Design the inlet fitting that joins a soft air hose to a finger bellows on a therapy glove. There are five in a glove, 150,000 a year.

Datum: the hose axis at the rear face of the clip that holds the bellows, x forward. The bellows is TPU. Its neck has a bore of 10.0 mm from x 0.5 to 7.5, and the fitting is to be bonded into it. The clip's throat round the neck is 11.4 mm wide at its rear face. Behind the clip, two ribs stand up to 4 mm below the axis, 2.2 mm to either side; their front edges leave a gap of about 1.24 mm.

The hose is soft TPU, 7 mm outside and 4.5 mm bore, and comes from behind. Air runs from −60 to +120 kPa. A tug on the hose must not reach the bond.

A tug must end in something solid, so the fitting has a flange of 12.6 mm diameter, 1.2 mm thick at its root and, for draft, 1.07 mm at its rim, that drops into the 1.24 mm gap. It is wider than the clip's 11.4 mm throat, so it can't be pushed forward, and the ribs stop it from being pulled back by more than about 0.15 mm. Within that play a tug would still reach the bond, because the clip grips the neck. So the flange must be drawn back against the ribs before the clip is pressed on.

Ahead of the flange a 9.9 mm spigot, 7.5 mm long, fills the neck with 0.05 mm all round for the bond. Its tip is bevelled to enter easily. Air at 120 kPa pushes on it with 0.12 × 77 = 9.2 N, over a bond of π × 9.9 × 7 = 218 mm²: only 0.04 MPa. The spigot is hollow, which keeps its wall at 1.2 to 1.4 mm.

Behind, an 8 mm barb of 5.2 mm stretches the 4.5 mm hose by 16%. A bore of 2.2 to 2.04 mm runs through it.

It is moulded in ABS, parted along the axis so that the barb's step comes free, with a slide for the bore and the recess. A parallel bore would drag on the slide's pin over all its 9.2 mm. So it tapers by 0.5° a side, from 2.2 mm at the recess to 2.04 mm at the barb's tip.

The part in build123d (millimetres):

```python
"""Nipple. Its flange stands on the y-z plane, between the clip and the two ribs behind it. Its spigot is bonded into the bellows' neck, and its barb takes the hose"""

from build123d import *

X = Vector(1, 0, 0)
TUBE_BORE = 3
BARB_D = 3.6
BARB_L = 6
NECK_D = 11.2
BELLOWS_WALL = 0.6
NECK_LAP = 7
BOND_LINE = 0.05  # all round a spigot, in the neck's cored bore
SPIGOT_D = NECK_D - 2 * (BELLOWS_WALL + BOND_LINE)
SPIGOT_BORE = 7.5
SADDLE_L = 8
FEED_BORE = 4.5
FEED_BARB = 5.2
FEED_BARB_L = 8
FLANGE = (12.6, 1.2)
NIPPLE_BORE = (2.2, 2.04)  # at the recess and at the barb's tip: 0.5 degrees of draft a side for the slide's pin


def barb(at, way, d=BARB_D, stem=TUBE_BORE, length=BARB_L):
    """A solid hose barb that stands on a point."""
    with BuildPart() as spigot:
        with BuildSketch(Plane.XZ):
            Polygon((0, 0), (stem / 2, 0), (stem / 2, length / 2), (d / 2, length / 2), (stem / 2 - 0.05, length), (0, length), align=None)
        revolve(axis=Axis.Z)
    return Plane(at, z_dir=way) * spigot.part


long, (d, t) = (SADDLE_L + NECK_LAP) / 2, FLANGE
with BuildPart() as nipple:
    with BuildSketch(Plane.XY):
        Polygon((-t, 0), (0, 0), (0, SPIGOT_BORE / 2 - 0.2), (long, SPIGOT_BORE / 2), (long, SPIGOT_D / 2 - 0.3), (long - 0.5, SPIGOT_D / 2), (0, SPIGOT_D / 2), (-0.03, d / 2), (0.1 - t, d / 2), (-t, FEED_BORE / 2), align=None)
    revolve(axis=Axis.X)
    add(barb(-X * t, -X, FEED_BARB, FEED_BORE, FEED_BARB_L))
    add(Solid.make_cone(NIPPLE_BORE[0] / 2, NIPPLE_BORE[1] / 2, t + FEED_BARB_L, Plane((0, 0, 0), z_dir=-X)), mode=Mode.SUBTRACT)

result = nipple.part
```
